Hair and dust inside a floor robot would soon foul the speed sensor on the tail of each wheel motor. Design the cover that keeps them out.

The motor stands upright with its tail on top. Its steel can is 24.4 mm in diameter. Measured upward from the can's back face, a round board of 22 mm diameter lies from 1.2 to 2.8 mm, and a spinning magnet, 12 mm across, ends at 6.9 mm. A lead 2.4 mm thick leaves the board sideways at 4.1 mm and is already soldered when your part goes on from above. It flexes as the motor rides 16 mm up and down with the wheel, and its joints mustn't feel that.

With the motor at the top of its travel, the robot's shell is 9.7 mm above the can's back, and a fixed plate, from 0.7 to 4.2 mm above the can's back, surrounds the motor's tail with a 29 mm hole. A slot 4.5 mm wide runs out from this hole to 19.75 mm from the motor's axis, and the lead turns down through it. There is no load beyond handling. Two per robot make 200,000 a year.

A plain cup over the motor's tail does this. I mould it in clear PC, so magnet and board can be inspected without breaking the bond.

The lower 5 mm slips over the can with a bore of 24.6 mm, enough for a film of adhesive. Above that the bore steps in to 23.4 mm, and the step rests on the can's back, which sets the height without a gauge. The board still has room inside it.

The roof's inner face is 7.4 mm above the can, 0.5 mm clear of the magnet. With a 1.3 mm roof the cup ends 8.7 mm above the can, 1 mm below the shell. Its 27.2 mm outside passes the 29 mm hole.

A notch 3 mm wide runs up from the rim, so the cup drops over the soldered lead. Adhesive then fills the notch and holds the lead, which keeps flexing away from the joints. The core forms hollow and notch in one pull.

The part in build123d (millimetres):

```python
"""Encoder cap, upright as on the motor. z = 0 is its open rim; the can's back is at z = 5."""

import math
from build123d import *

STEP = 3  # the deepest wall that goes without draft
DRAFT, DEEP_DRAFT = 1, 0.6
SMALL_CAN = 24.4
CAP_D = 27
CAP_H = 13.7
CAP_GRIP = 5


def outline(*corners):
    """A polygon; a corner (x, y, r) is rounded."""
    with BuildSketch() as sketch:
        Polygon(*[corner[:2] for corner in corners], align=None)
        for x, y, radius in (corner for corner in corners if len(corner) == 3):
            fillet(sketch.vertices().sort_by_distance((x, y, 0))[0], radius)
    return sketch.sketch


def patch(x0, x1, y0, y1, radius=0):
    """A rectangle between two x and two y."""
    return outline(*[(x, y, radius) if radius else (x, y) for x, y in ((x0, y0), (x1, y0), (x1, y1), (x0, y1))])


def discs(diameter, *centres):
    with BuildSketch() as sketch:
        with Locations(*(centres or [(0, 0)])):
            Circle(diameter / 2)
    return sketch.sketch


def drafted(sketch, start, end, draft=DRAFT, on=Plane.XY):
    """The sketch raised from one height to another; its sides lean in by the draft."""
    way, solids = math.copysign(1, end - start), []
    for face in sketch.faces():
        solid = Solid.extrude(face, (0, 0, end - start))
        if draft:
            sides = [side for side in solid.faces() if abs(side.normal_at().Z) < 0.5]
            solid = solid.draft(sides, Plane(origin=(0, 0, 0), z_dir=(0, 0, way)), draft)
        solids.append(solid.moved(on.location * Pos(0, 0, start)))
    return solids


def pad(sketch, start, end, draft=DRAFT, on=Plane.XY):
    add(drafted(sketch, start, end, draft, on))


def pocket(sketch, start, end, draft=DRAFT, on=Plane.XY):
    add(drafted(sketch, start, end, draft, on), mode=Mode.SUBTRACT)


def cores(diameter, centres, mouth, bottom):
    """Cored holes; deep ones narrow from the mouth."""
    return drafted(discs(diameter, *centres), mouth, bottom, DEEP_DRAFT if abs(mouth - bottom) > STEP + 0.01 else 0)


def holes(diameter, centres, mouth, bottom):
    add(cores(diameter, centres, mouth, bottom), mode=Mode.SUBTRACT)


def cap_notch():
    """The way out for the lead; the cap's adhesive fills it and relieves the lead."""
    return drafted(patch(9, CAP_D, -1.5, 1.5), 0, CAP_H - 2.4)


with BuildPart() as cap:
    pad(discs(CAP_D + 0.2), 0, CAP_H)
    fillet(cap.edges().group_by(Axis.Z)[-1], 1.5)
    holes(SMALL_CAN + 0.2, [(0, 0)], 0, CAP_GRIP)
    pocket(discs(SMALL_CAN - 1), CAP_GRIP, CAP_H - 1.3)
    add(cap_notch(), mode=Mode.SUBTRACT)

result = cap.part
```
